- Leads a servo's three-wire ribbon out through the end wall, so that tugs and bends don't reach the solder joints, and keeps dust out.
- Wires: 1.4 mm across, side by side at 1.4 mm, centred 4.0 above the servo's floor.
- The wall is 1.4 thick in the middle. Its inner face is hollow, with a radius of 8.6, so the wall is 1.9 thick at the notch's edges and 2.4 thick 4 mm from the middle; the cover's lip and the seal cord follow the same curve. Its notch is 6.0 wide and open below, from height 2.0 to 5.5; a flat cover closes it.
- Inside the wall the cover has a lip up to height 3.1, and a 0.6 seal cord runs round its foot, up to 2.48.
- A circuit board starts 3.6 mm in from the wall's outer face.
- Outside, up to 7 mm is free.
- Bent and pulled whenever the car is serviced; -5 to 50 C; 1,500 a year.

It must grip, seal and bend, so it is rubber: NBR, compression moulded, parted at the height of the wires, with a sliding blade that forms their passage.

A collar outside, 8 x 4 and 1 mm thick, and an anchor inside, 8 wide, clasp the wall. Each reaches 1 mm past the notch on either side, so a tug is taken by the wall. The anchor ends 3.3 mm in, 0.3 short of the board.

The neck between them is made 0.4 oversize both ways. The cover squeezes its 3.9 height into the 3.5 notch, about 10%, which holds and seals it. The passage is 1.2 high for 1.4 wires, so it grips them by 14%.

Outside, a nose 4.8 long tapers from 6.6 x 3.3 to 5.9 x 3.1, so the ribbon bends over a length and not at the wall. The underside is stepped to clear the seal cord and the cover's lip.

The part in CadQuery (millimetres):

```python
"""Strain relief. Built where it sits in the servo: z = 0 is the servo's floor, x = 0 the middle of the case, x = -20 the wall's outer face, and +x points inside. Collar and anchor clasp the end wall; the cover presses the neck into the notch."""

import cadquery as cq

LENGTH = 40
LOW_SEAM = 2
OUTPUT_X = -10
ROOM_R = 8.6
LIP_PLAY = 0.01
COVER_LIP_HEIGHT = 1.1
LIP_R = ROOM_R - LIP_PLAY
GLAND_WIDE = 0.75
GLAND_DEEP = 0.48
WIRE_D, LEAD_Z = 1.4, 4  # 22 AWG
NOSE_LENGTH, NOSE_ROOT, NOSE_TIP, NOSE_R = 4.8, (6.6, 3.3), (5.9, 3.1), 0.5
COLLAR_LENGTH, COLLAR_WIDTH, COLLAR_HEIGHT = 1, 8, 4
NOTCH_WIDTH, NOTCH_TOP, ANCHOR_WIDTH, ANCHOR_END = 6, 5.5, 8, 3.3
NECK_SQUEEZE, LEAD_GRIP = 0.4, 0.2  # the cover squeezes the neck by 10%, the passage the wires by 14%


def level(z):
    return cq.Workplane("XY", origin=(0, 0, z))


def room(radius, height):
    """The oval that the wall's inner face, the cover's lip and the seal cord follow; its ends are centred at x = -10 and 10."""
    return level(LOW_SEAM).slot2D(-2 * OUTPUT_X + 2 * radius, 2 * radius).extrude(height)


def wall():
    return cq.Workplane("YZ", origin=(-LENGTH / 2, 0, LEAD_Z))


def nose_section(size, reach):
    section = cq.Sketch().rect(*size).vertices().fillet(NOSE_R)
    return section.moved(cq.Location(cq.Vector(0, 0, -reach)))


nose = (
    wall()
    .placeSketch(
        nose_section(NOSE_ROOT, COLLAR_LENGTH),
        nose_section(NOSE_TIP, COLLAR_LENGTH + NOSE_LENGTH),
    )
    .loft()
)
collar = (
    wall()
    .rect(COLLAR_WIDTH, COLLAR_HEIGHT)
    .extrude(-COLLAR_LENGTH)
    .edges("|X")
    .fillet(NOSE_R)
)

# Neck and anchor, stepped over the seal cord and the cover's lip
neck_height = NOTCH_TOP + NECK_SQUEEZE - LOW_SEAM
anchor = (
    level(LOW_SEAM)
    .moveTo(-LENGTH / 2 + ANCHOR_END / 2, 0)
    .rect(ANCHOR_END, ANCHOR_WIDTH)
    .extrude(neck_height)
    .intersect(room(ROOM_R, neck_height))
)
neck = (
    level(LOW_SEAM)
    .moveTo(-LENGTH / 2 + ANCHOR_END / 2, 0)
    .rect(ANCHOR_END, NOTCH_WIDTH + NECK_SQUEEZE)
    .extrude(neck_height)
)
body = nose.union(collar).union(neck.union(anchor))
for radius, height in ((LIP_R + GLAND_WIDE, GLAND_DEEP), (ROOM_R + LIP_PLAY, COVER_LIP_HEIGHT)):
    body = body.cut(room(radius, height))

lead_slot = (
    level(LOW_SEAM)
    .rect(LENGTH, 3 * WIRE_D)
    .extrude(LEAD_Z - LOW_SEAM)
    .intersect(room(ROOM_R + LIP_PLAY, LEAD_Z - LOW_SEAM))
)
lead_passage = (
    wall()
    .slot2D(3 * WIRE_D - LEAD_GRIP, WIRE_D - LEAD_GRIP)
    .extrude(COLLAR_LENGTH + NOSE_LENGTH, both=True)
)

result = body.cut(lead_slot).cut(lead_passage)
```
